A slotted cable duct, 432 mm long, needs a lid that hides its cords. 20,000 a year are wanted, for indoor use, in black.

The duct ends in two rows of 22 sprung fingers with outward hooks. From the plane of the hooks' foremost edges, and from the duct's centre line:

- hook tips: 18.5 mm above and below centre when unbent, corner radius 0.5 mm;
- hooks' back faces: 1.9 mm behind the plane;
- behind them the fingers' outer faces lie 15 mm from centre, back to 3.5 mm, then slope out to 20 mm from centre at 9.5 mm;
- stiffness at each hook: 0.44 N/mm inward.

The lid goes on from the front by hand, must not rattle, and peels off from an end with 10 to 25 N at a friction of 0.18 to 0.42. There is no room at the sides. A door leaves 9 mm in front of the plane, and the rack unit is 44.45 mm high.

The fingers already supply the spring, so the lid can be a stiff, plain profile: black rigid PVC, extruded and sawn to 432 mm. One section does everything, and no machining follows.

The face is 1.5 mm thick and lands on the hooks' front edges. Its lips reach 8 mm back and lie flush with the duct's 40 mm height. Inside each lip runs a barb whose crest stands 15.7 mm from centre. A ramp of about 48 degrees pushes the hooks in by 2.8 mm as the lid is pressed on. They then spring out by 1.8 mm behind the crest, and the remaining 1 mm of bend keeps the lid from rattling.

The holding flank is at 55 degrees. At a friction of 0.3 each hook resists with 0.44 × 2.8 × tan 72° = 3.8 N. Peeling frees about four hooks at once, so about 15 N, and about 11 to 23 N over the friction range. This is to be tested.

The part in OpenSCAD (millimetres):

```openscad
// Cover. Origin: middle of the front face.

$fn = 96;

DUCT_L = 432;
DUCT_H = 40;
DUCT_D = 60;
HOOK_T = 1.2;  // at the tip; the hook's front leans back
HOOK_LEAN = 0.7;
HOOK_R = 0.5;
COVER_WALL = 1.5;
LIP_D = 8;
COVER_R = 1.5;
// a barb inside each lip: steep to the hooks, a ramp to the lip's end
RIB_ANGLE = 55;
RIB_R = 0.4;
LIP_END = 0.8;
UNDERCUT = 1.8;  // of a seated hook behind its barb
PRELOAD = 1;  // the barbs keep each finger, drawn unbent, pressed inward by this much
LIP_Z = DUCT_H / 2 - COVER_WALL;  // inside of the cover's lips, and top of the unbent hooks
HEEL_AT = DUCT_D - COVER_WALL;  // the cover's face lands on the hooks' heels
HOOK_AT = HEEL_AT - HOOK_LEAN - HOOK_T;  // the back of the hooks

// The extruded cover, as (y, z) from its front face. The barbs' steep sides bear on the hooks and draw it home.
module cover_section() {
    top = DUCT_H / 2;
    seat_y = DUCT_D - HOOK_AT + HOOK_R * (sin(RIB_ANGLE) - 1);  // where a hook bears
    seat_z = LIP_Z - PRELOAD + HOOK_R * (cos(RIB_ANGLE) - 1);
    crest = LIP_Z - PRELOAD - UNDERCUT - RIB_R * (1 / cos(RIB_ANGLE) - 1);  // before it is rounded
    flank = [for (z = [LIP_Z, crest]) [seat_y + (seat_z - z) / tan(RIB_ANGLE), z]];
    half = concat(
        [[COVER_WALL, LIP_Z]],
        flank,
        [[LIP_D, top - LIP_END], [LIP_D, top], [0, top]]
    );
    other_half = [for (i = [len(half) - 1 : -1 : 0]) [half[i][0], -half[i][1]]];

    intersection() {
        // inner corners, then outer ones
        offset(r = -RIB_R) offset(delta = RIB_R)
            offset(r = RIB_R) offset(delta = -RIB_R)
                polygon(concat(half, other_half));

        // the larger rounding of the front corners; the back ones lie beyond the lips
        offset(r = COVER_R) offset(delta = -COVER_R)
            translate([0, -top]) square([2 * LIP_D, DUCT_H]);
    }
}

module cover() {
    translate([-DUCT_L / 2, 0, 0])
        rotate([90, 0, 90])
            linear_extrude(height = DUCT_L)
                cover_section();
}

cover();
```
